A pool robot scrubs with a soft sleeve on a turning drum, and this part is half of that sleeve, 180° round and joined to an identical half; owners must be able to change it without tools. From the drum's axis, which lies 57.4 mm above the floor, the drum measures 38.4 mm in radius at both ends and 37.7 at the middle, has two opposite keys up to 3.2 mm wide that reach out to 39.9 mm at the ends, and is closed by end rings 142 mm apart; the bay around it is clear to 60 mm. It turns at 77 rpm either way, meets up to 50 N at its edge in a jam, works in chlorinated water at 10 to 35 °C, and is needed 80,000 times a year.

The edge has to sweep the floor without lifting the robot. Fins reaching 58 mm bend by 0.6 mm and still clear the bay by 2 mm. EPDM stands chlorine and stays supple.

Each half has 13 fins, 2 mm thick at the root and 1.2 at the tip. Slits 12 mm deep divide them into fingers that follow tile joints, staggered from fin to fin so that no strip goes unswept.

Slits all round a closed sleeve would lock it in its mould. A half sleeve lets the cavity and two slides draw outward along the slits.

The bore is 37.6 mm in radius, slightly under the drum, so the skin grips, and keyways take the torque.

Along each seam, between two fins, runs a 2 mm rib with four studs and four holes, alternating. Turned end for end, a second half buttons on, so one mould makes both. The studs' soft heads pull through by hand.

The part in FreeCAD (millimetres):

```python
"""Brush skin. Half a sleeve, round +x. The other half is the same, turned end for end; unbuttoned, they come off the drum without a tool."""

import math
import FreeCAD as App
import Part
from FreeCAD import Vector

BRUSH_R = 58
SKIN_R = 41
DRUM_R = 38
RING_T = 3
CORE_L = 74
FINS, FIN_ROOT, FIN_TIP, FIN_TABS, SLIT_W, SLIT_DEPTH = 26, 2, 1.2, 6, 1, 12
SKIN_GRIP, SEAM_RIB, SKIN_STUDS, SKIN_STUD, SKIN_STUD_HEAD, SKIN_STUD_R = 0.4, (2, 47.5), 8, 3, 4.8, 43.8  # the skin's halves are buttoned together at ribs between the fins
DRUM_KEYS = 2
ORIGIN, Z = Vector(0, 0, 0), Vector(0, 0, 1)


def tan(degrees):
    return math.tan(math.radians(degrees))


def side_peg(at, d, x0, x1, draft):
    """A boss or core pin along x through y, z, d across at x0."""
    foot, axis, length = Vector(x0, *at), Vector(x1 - x0, 0, 0), abs(x1 - x0)
    if draft:
        return Part.makeCone(d / 2, d / 2 - length * tan(draft), length, foot, axis)
    return Part.makeCylinder(d / 2, length, foot, axis)


SKIN_L = 2 * (CORE_L - RING_T)


def drum(gap):
    x, y = 1.5 + gap, 1.2 + gap
    key = Part.makeBox(2 * x, 2 * y, SKIN_L, Vector(DRUM_R - x, -y, 0))  # keys in the skin
    keys = [key.rotated(ORIGIN, Z, 360 / DRUM_KEYS * k) for k in range(DRUM_KEYS)]
    return Part.makeCylinder(DRUM_R + gap, SKIN_L).multiFuse(keys)


(rib, rib_r), tab, fins = SEAM_RIB, SKIN_L / FIN_TABS, range(-(FINS // 4), FINS // 4 + 1)
studs, holes = ([(s * SKIN_STUD_R, SKIN_L * (k + 0.5) / SKIN_STUDS) for s in (1, -1) for k in range(first, SKIN_STUDS, 2)] for first in (0, 1))

fin = Part.Face(Part.makePolygon([
    Vector(SKIN_R - 1, -FIN_ROOT / 2, 0),
    Vector(BRUSH_R, -FIN_TIP / 2, 0),
    Vector(BRUSH_R, FIN_TIP / 2, 0),
    Vector(SKIN_R - 1, FIN_ROOT / 2, 0),
    Vector(SKIN_R - 1, -FIN_ROOT / 2, 0),
])).extrude(Vector(0, 0, SKIN_L))

slits = []
for k in fins:
    for n in range(FIN_TABS):
        z = tab * (n + 0.25 + k % 2 / 2)
        corner = Vector(BRUSH_R - SLIT_DEPTH, -(FIN_ROOT + 1) / 2, z - SLIT_W / 2)
        slit = Part.makeBox(2 * SLIT_DEPTH, FIN_ROOT + 1, SLIT_W, corner)
        slits.append(slit.rotated(ORIGIN, Z, 360 / FINS * k))

skin = Part.makeCylinder(SKIN_R, SKIN_L, ORIGIN, Z, 180).rotated(ORIGIN, Z, -90)
ribs = Part.makeBox(rib, 2 * rib_r, SKIN_L, Vector(0, -rib_r, 0))
skin = skin.multiFuse([ribs] + [fin.rotated(ORIGIN, Z, 360 / FINS * k) for k in fins])
skin = skin.cut(drum(-SKIN_GRIP)).removeSplitter()
skin = skin.cut(slits)
skin = skin.multiFuse([side_peg(at, SKIN_STUD, 0, -rib, 0) for at in studs] + [side_peg(at, SKIN_STUD_HEAD, -rib, -rib - 1.6, 35) for at in studs])
skin = skin.cut([side_peg(at, SKIN_STUD + 0.2, 0, rib, 0) for at in holes])

result = skin.removeSplitter().Solids[0]
Part.show(result)
```
